Camera crews change cameras on an unmanned helicopter, and the balance must stay under its mast. This ballast piece makes up for a lighter camera.

- It hangs under the flat floor of the nose beam, which is 80 mm wide.
- Two M4 clinch nuts in the floor take its screws. They stand on the centreline, 30 mm apart fore and aft, and their middle is 631 mm ahead of the mast.
- The camera sits 434 mm ahead of the mast. One piece must make up for 0.45 kg of camera.
- Up to ten are stacked on longer screws, so they must lie flat on each other.
- 2 g in a hard landing; outdoor use in dry weather.
- One is fitted to each of 40 aircraft a year, and crews order more.

The moments give the mass: 0.45 × 434 / 631 = 0.31 kg. Steel packs that into a thin plate, and mild steel S235 comes as bright flat bar that needs only sawing and two holes.

A piece 80 mm across, 50 mm fore and aft and 10 mm thick weighs 50 × 80 × 10 × 7.85 = 0.31 kg. It is as wide as the beam, so it doesn't stick out at the sides. At 10 mm each, a stack of ten hangs 100 mm deep; aluminium would make that nearly 300 mm.

The two 4.5 mm holes are 30 mm apart and symmetrical, so a plate fits either way round and the holes of a stack line up. They are drilled in a jig. The bar's flat faces lie on each other as they come.

The part in build123d (millimetres):

```python
"""Trim weight."""

from build123d import *

TRIM = (50, 80, 10)
TRIM_BOLT = 15
CLEAR = {3: 3.4, 4: 4.5, 5: 5.5, 6: 6.6}
Z = Vector(0, 0, 1)
SIDES = (-1, 1)
STANDING = (Align.CENTER, Align.CENTER, Align.MIN)
CUT = Mode.SUBTRACT


def post(points, way, d, length, mode=Mode.ADD):
    with Locations(*[Plane(p, z_dir=way) for p in points]):
        Cylinder(d / 2, length, align=STANDING, mode=mode)


def drill(points, way, d, depth):
    post(points, way, d, depth, CUT)


with BuildPart() as weight:
    Box(*TRIM, align=STANDING)
    drill([(s * TRIM_BOLT, 0, 0) for s in SIDES], Z, CLEAR[4], TRIM[2])

result = weight.part
```
